Last gear of a toy's ring drive: 600 rpm, loose on a 3.5 mm shaft. Heights h are from the wheel's lower face.

It meshes with a 10-tooth pinion, module 0.3, profile shift +0.4, 7.45 mm away, from h -0.2 to 2.2. At h -3.35 it sits on a hub's two teeth, one ridge across the shaft: 0.4 high, 0.8 wide at the crest, 40 degree flanks. A spring, 4.7 mm outside, presses at h 2.5 with 3.9 N. Above 20 N mm the gear must ride up 0.4 mm and slip. The motor gives it 15 N mm at most. Another wheel turns at h 2.2, and its teeth come within 3.07 mm of this shaft's axis.

A case plate with a 6.2 mm hole lies from h -3 to -1.8. Above it, up to h -0.3, is a pawl whose stop face is 0.6 mm below the shaft's axis, from 3.7 to 6.2 mm out. Run backward, the gear must stop there at two positions 90 degrees apart. It also carries a 2 x 1 mm magnet past a sensor under the shaft. 100,000 a year.

Shocks arrive here from both sides, at the clutch and at the stops, so I choose nylon 6 for toughness and mould teeth, pins and notch together.

The distance gives 40 teeth, with a shift of -0.4 to suit the pinion. The wheel is 1.5 mm wide. Lifted by 0.4 it ends at h 1.9, still in mesh and 0.3 below the next wheel. At 20 N mm a tooth carries 3.3 N, about 30 MPa at its root if it bears at the tip.

Two stop pins, 1.2 mm across at 4.2 mm radius, stand 90 degrees apart. When one meets the pawl, the ring pushes through the clutch with up to 20 N mm and the motor with up to 15. That makes 8.3 N on the pin, so each is webbed to the hub instead of standing free.

The hub is 6.0 mm, which turns in the case's hole, and its end has a notch that fits the ridge with 0.02 mm of play. The bore is 3.65 mm, so the gear slides on the shaft. A 5.4 mm seat meets the spring, and passes the next wheel's teeth by 0.37 mm. The magnet is glued flush in a pocket 1 mm deep, 0.6 mm inside the tooth roots.

CAD program (build123d, mm):

```python
"""Pin gear. The wheel stands on z = 0; its two pins, each webbed to the hub, park the ring level and upright. It is loose on the shaft, and drives by the notch in its hub."""

import math
from build123d import *

SLIP, LEAD_IN = 0.1, 0.3  # play of the glued magnet, and height of the bore's lead-ins
BODY_W = 26
SHAFT_D = 3.5
HUB_Y = BODY_W / 2 + 0.15
JOURNAL_D = 6.2
JOURNAL_L = 1.8
HUB_END = HUB_Y - JOURNAL_L
DETENT_H, DETENT_TOP, DETENT_ANGLE, DETENT_PLAY = 0.4, 0.8, 40, 0.02
CASE_Y, CASE_T = 11, 1.2
MODULE, SHIFT, BACKLASH = 0.3, 0.4, 0.06
PIN_GEAR_TEETH = 40
PIN_GEAR_FACE = 1.5
END_PLAY = 0.2
SHAFT_FLOAT = 0.3
PAWL_H, PAWL_T = CASE_T + END_PLAY, 1.3
PIN_GEAR_H = PAWL_H + PAWL_T + SHAFT_FLOAT
GEAR_HUB_D, GEAR_SEAT_D, GEAR_SEAT_L, GEAR_PLAY, STOP_PIN_D, STOP_PIN_R = 6, 5.4, 1, 0.15, 1.2, 4.2
MAGNET_D = 2
MAGNET_T = 1
MAGNET_R = 3.85
MAGNET_ANGLE = 225
UP = (Align.CENTER, Align.CENTER, Align.MIN)


def polar(r, angle, origin=(0, 0)):
    return (origin[0] + r * math.cos(math.radians(angle)), origin[1] + r * math.sin(math.radians(angle)))


def detent(play=0):
    """The clutch's ridge, along x under z = 0; with play, the notch that takes it."""
    top, run = DETENT_TOP / 2 + play, DETENT_H / math.tan(math.radians(DETENT_ANGLE))
    with BuildPart() as ridge:
        with BuildSketch(Plane.YZ):
            Polygon((-top - run, 0), (-top, -DETENT_H - 2 * play), (top, -DETENT_H - 2 * play), (top + run, 0), align=None)
        extrude(amount=JOURNAL_D, both=True)
    return ridge.part


def shaft_bore(d, low, high):
    """A bore along z with a lead-in at each end; the lower one is slight, to spare the clutch's faces."""
    with BuildPart() as bore:
        with BuildSketch(Plane.XZ):
            Polygon((0, low), (d / 2 + 0.15, low), (d / 2, low + LEAD_IN), (d / 2, high - LEAD_IN), (d / 2 + 0.2, high), (0, high), align=None)
        revolve(axis=Axis.Z)
    return bore.part


def tip_radius(teeth, shift):
    return MODULE * (teeth / 2 + 1 + shift - 0.1 * (shift > 0))


def gear_outline(teeth, shift, z):
    """Involute teeth of 20 degrees with round roots, one tooth on +x."""
    pressure, pitch = math.radians(20), MODULE * teeth / 2
    base, root, tip = pitch * math.cos(pressure), pitch - MODULE * (1.05 - shift), tip_radius(teeth, shift)
    involute = lambda a: math.tan(a) - a
    at_base = (MODULE * (math.pi / 2 + 2 * shift * math.tan(pressure)) - BACKLASH / 2) / (2 * pitch) + involute(pressure)
    half = lambda r: math.degrees(at_base - involute(math.acos(min(base / r, 1))))
    radii, step = [root + (tip - root) * k / 5 for k in range(6)], 360 / teeth
    with BuildSketch(Plane.XY.offset(z)) as outline:
        with BuildLine():
            for a in (step * k for k in range(teeth)):
                Spline([polar(r, a - half(r)) for r in radii])
                ThreePointArc(polar(tip, a - half(tip)), polar(tip, a), polar(tip, a + half(tip)))
                Spline([polar(r, a + half(r)) for r in reversed(radii)])
                ThreePointArc(polar(root, a + half(root)), polar(root - MODULE / 5, a + step / 2), polar(root, a + step - half(root)))
        make_face()
    return outline.sketch


low, high = CASE_Y - PIN_GEAR_H - HUB_END, PIN_GEAR_FACE + GEAR_SEAT_L
with BuildPart() as gear:
    with Locations((0, 0, low)):
        Cylinder(GEAR_HUB_D / 2, -low, align=UP)
    chamfer(gear.edges().sort_by(Axis.Z)[0], 0.15)
    extrude(gear_outline(PIN_GEAR_TEETH, -SHIFT, 0), PIN_GEAR_FACE)
    Cylinder(GEAR_SEAT_D / 2, high, align=UP)
    with BuildSketch():
        with PolarLocations(STOP_PIN_R / 2, 2, angular_range=180):
            SlotCenterToCenter(STOP_PIN_R, STOP_PIN_D)
    extrude(amount=-PAWL_T - END_PLAY)
    add(shaft_bore(SHAFT_D + GEAR_PLAY, low, high), mode=Mode.SUBTRACT)
    add(Pos(0, 0, low) * Rot(180, 0, 0) * detent(DETENT_PLAY), mode=Mode.SUBTRACT)
    with Locations((*polar(MAGNET_R, MAGNET_ANGLE), PIN_GEAR_FACE)):
        Cylinder((MAGNET_D + SLIP) / 2, 2 * MAGNET_T, mode=Mode.SUBTRACT)

result = gear.part
```
